This member joins frame, pedestal and cabinet of a palletizing station (300 a year), and the 500 kg station is craned by it. From the arm's axis (x across, y rearward, mm): a 200 square pedestal brings 1534 N m; 50 wide tubes below run along x ±225 and across at y -1040, ±96, 615; 10 thick pallet rails join its edges, outer faces at x ±325; M24 feet at x ±280, y -1050/590, push up with 3 kN, the rear ones anchored at y 525. Equipment on top takes M8 screws at x ±213, y -1030, -810, -585, -523, 50, 623; x ±80, y 285, 525; x 56, y -490, -300; and M5 at x -130, y 450, 150, -200, -820, while pallet guides below take M12 at x ±60, ±260, y 696, and sensor leads rise at x 140, y 570.

Everything meets in one plane, so I use one flat S235 plate, laser cut, then drilled and tapped: the M5 threads' 4.2 mm core holes are too small to laser cleanly in 10 mm steel. It welds readily to the tubes, rails and pedestal. The pallet rails' outer faces are 650 apart, which leaves 630 for the plate; it is 1815 long.

The feet sit 30 mm outside the tubes' edges, so the plate bends there: 3000 x 30 = 90,000 N mm. Over about 100 mm of width, 10 mm thickness gives 100 x 10² / 6 = 1667 mm³ and 54 MPa. The same thickness gives the M8 screws 1.25 diameters of thread, so no nuts are needed under the cabinet.

Four 17.5 mm holes at x ±280, y -800 and 450, take M16 eye bolts outside the tubes. Two 32 mm holes over the rear anchors let drill and socket through. The front anchors lie beyond the plate's edge and need none. A 25 mm hole passes the sensor leads.

The part in FreeCAD (millimetres):

```python
"""Floor plate."""

import FreeCAD as App
import Part
from FreeCAD import Vector

CLEAR = {3: 3.4, 4: 4.5, 5: 5.5, 6: 6.6, 8: 9, 10: 11, 12: 13.5, 14: 15.5, 16: 17.5, 24: 26}
FLOOR_T = 10
SEAM = -545
REAR = 645
MIDDLE = (SEAM + REAR) / 2
SHEET, BEND_R = 2, 4
BEND_OUT = SHEET + BEND_R
FOOT_SCREW_X = 213
CABINET_SCREWS, CONSOLE_SCREWS = (-573, 0, 573), (-1030, -810, -585)
FLOOR_PLATE = (630, -1090, 725)  # width, front and rear edge
FEET = [(x, y) for x in (-280, 280) for y in (-1050, 590)]
STAND = {"m": 24, "anchor": 65}  # each foot has a lug for an M12 floor anchor, which points forward, clear of the pallets
LIFTING_EYES = [(x, y) for x in (-280, 280) for y in (-800, 450)]  # holes for M16 eye bolts
GUIDE = {"deep": 50, "y": 668, "bolts": (60, 260)}
CONDUIT = {"x": -130, "clamps": (450, 150, -200, -820)}  # guards the mains lead as far as the isolator
BACKPLATE = {"screws": (-490, -300)}
PUMP = {"y": 405, "feet": (160, 240)}


def drill(part, holes):
    """Cuts round through holes (x, y, d) into the plate."""
    return part.cut([Part.makeCylinder(d / 2, FLOOR_T + 2, Vector(x, y, -1)) for x, y, d in holes])


def stay_x():
    """The backplate's screws stand clear of its equipment, so that a driver reaches them."""
    return BEND_OUT + 50


def shell_screw_points():
    return [(x, y) for x in (-FOOT_SCREW_X, FOOT_SCREW_X) for y in (*CONSOLE_SCREWS, *(MIDDLE + s for s in CABINET_SCREWS))]


def pump_screw_points():
    return [(x * PUMP["feet"][0] / 2, PUMP["y"] + y * PUMP["feet"][1] / 2) for x in (-1, 1) for y in (-1, 1)]


def guide_bolt_points():
    return [(side * x, GUIDE["y"] + GUIDE["deep"] / 2 + 3) for side in (-1, 1) for x in GUIDE["bolts"]]


SENSOR_HOLE = (140, 570)


def floor_plate_blank():
    w, front, rear = FLOOR_PLATE
    holes = [(x, y, CLEAR[12]) for x, y in guide_bolt_points()] + [(x, y, CLEAR[STAND["m"]]) for x, y in FEET]
    holes += [(x, y, CLEAR[16]) for x, y in LIFTING_EYES] + [(*SENSOR_HOLE, 25), (0, 0, 40)]
    holes += [(x, y - STAND["anchor"], 32) for x, y in FEET if y - STAND["anchor"] > front]  # drill and socket reach the rear anchors
    plate = Part.makeBox(w, rear - front, FLOOR_T, Vector(-w / 2, front, 0))
    corners = [e for e in plate.Edges if abs(e.CenterOfMass.z - FLOOR_T / 2) < 0.01]
    return drill(plate.makeFillet(15, corners), holes)


def floor_plate_holes():
    small = shell_screw_points() + pump_screw_points() + [(stay_x(), y) for y in BACKPLATE["screws"]]
    # tapped holes have the thread's nominal diameter
    cabinet_pump_and_backplate = [(x, y, 8) for x, y in small]
    conduit_clamps = [(CONDUIT["x"], y, 5) for y in CONDUIT["clamps"]]
    return cabinet_pump_and_backplate + conduit_clamps


def make_floor_plate():
    return drill(floor_plate_blank(), floor_plate_holes())


result = make_floor_plate()
Part.show(result)
```
